Cables run up the open underside of a monitor arm's sloping beam. They need a cover that the user can take off with a hex key.

Datum: the lower of two screw pads, with x running up the beam. The second pad is at x = 125.6 mm. Both have M4 threads for 8 mm button-head screws. The channel is 35.9 mm wide at the pads, and its rims stand 2.5 mm further out than the pads. Nothing should stand past the rims except the screw heads. Ribs cross the channel 8.5 mm inside the pads, and bosses along its sides end 2.9 mm inside them.

The channel is open from x = −29 mm to at least x = 165 mm. Leave 15 mm or more free at each end for the cables. The cover carries only the cables' weight, indoors. Quantity: 30,000 a year.

With no load but cables, this is a plain ABS moulding. It is a shallow tray 145.6 mm long and 35 mm wide, so it sits in the channel with about 0.45 mm free on each side. It runs 10 mm past each screw, which leaves 19 mm open at the lower end and more at the upper one.

The floor is 2 mm thick and rests on the pads, so its outside lies 0.5 mm within the rims. A flat strip this long would bow between its screws. Two lips along the sides, 2.5 mm high and about 2 mm thick, stiffen it and stay clear of the side bosses. They stop the cables slipping into the gap too. The ends have no lips, so the cables leave freely.

The two screw holes are 5 mm, which takes up shrinkage over the 125.6 mm between them. Everything draws in one direction, with 2 degrees of draft outside.

The model, in FreeCAD:

```python
"""Lower cover. Closes the channel and leaves a gap for the cables at each end; origin at its lower screw"""

from math import cos, radians, tan

import FreeCAD as App
import Part
from FreeCAD import Vector

ARM_SLOPE = 38
BEAM_W = 44.4
BEAM_WALL = 4.2
COVER_SCREW_X = (45.5, 144.5)

span = (COVER_SCREW_X[1] - COVER_SCREW_X[0]) / cos(radians(ARM_SLOPE))
w = BEAM_W - 2 * BEAM_WALL - 1

# Plate with drafted sides: two crossing trapezoidal prisms and a quarter cone at each corner
inset = 4.5 * tan(radians(2))
x0, x1 = -10, span + 10
y0, y1 = -w / 2, w / 2

lengthwise = Part.Face(Part.makePolygon([
    Vector(x0 + 4, y0, -2),
    Vector(x0 + 4, y1, -2),
    Vector(x0 + 4, y1 - inset, 2.5),
    Vector(x0 + 4, y0 + inset, 2.5),
    Vector(x0 + 4, y0, -2),
])).extrude(Vector(x1 - x0 - 8, 0, 0))

crosswise = Part.Face(Part.makePolygon([
    Vector(x0, y1 - 4, -2),
    Vector(x1, y1 - 4, -2),
    Vector(x1 - inset, y1 - 4, 2.5),
    Vector(x0 + inset, y1 - 4, 2.5),
    Vector(x0, y1 - 4, -2),
])).extrude(Vector(0, -(w - 8), 0))

corners = []
for x, y, angle in [
    (x1 - 4, y1 - 4, 0),
    (x0 + 4, y1 - 4, 90),
    (x0 + 4, y0 + 4, 180),
    (x1 - 4, y0 + 4, 270),
]:
    corner = Part.makeCone(4, 4 - inset, 4.5, Vector(0, 0, 0), Vector(0, 0, 1), 90)
    corner.Placement = App.Placement(Vector(x, y, -2), App.Rotation(Vector(0, 0, 1), angle))
    corners.append(corner)

plate = lengthwise.multiFuse([crosswise] + corners).removeSplitter()

channel = Part.Face(Part.makePolygon([
    Vector(-200, -w / 2 + 2.1, 0),
    Vector(-200, w / 2 - 2.1, 0),
    Vector(-200, w / 2 - 1.9, 5),
    Vector(-200, -w / 2 + 1.9, 5),
    Vector(-200, -w / 2 + 2.1, 0),
])).extrude(Vector(400, 0, 0))
bottom_edges = [
    e for e in channel.Edges
    if e.BoundBox.ZMax < 0.1 and e.BoundBox.XLength > 1
]
channel = channel.makeFillet(0.8, bottom_edges)

holes = [Part.makeCylinder(5 / 2, 6, Vector(x, 0, -3)) for x in (0, span)]

cover = plate.cut(channel)
for hole in holes:
    cover = cover.cut(hole)

result = cover.removeSplitter()
Part.show(result)
```
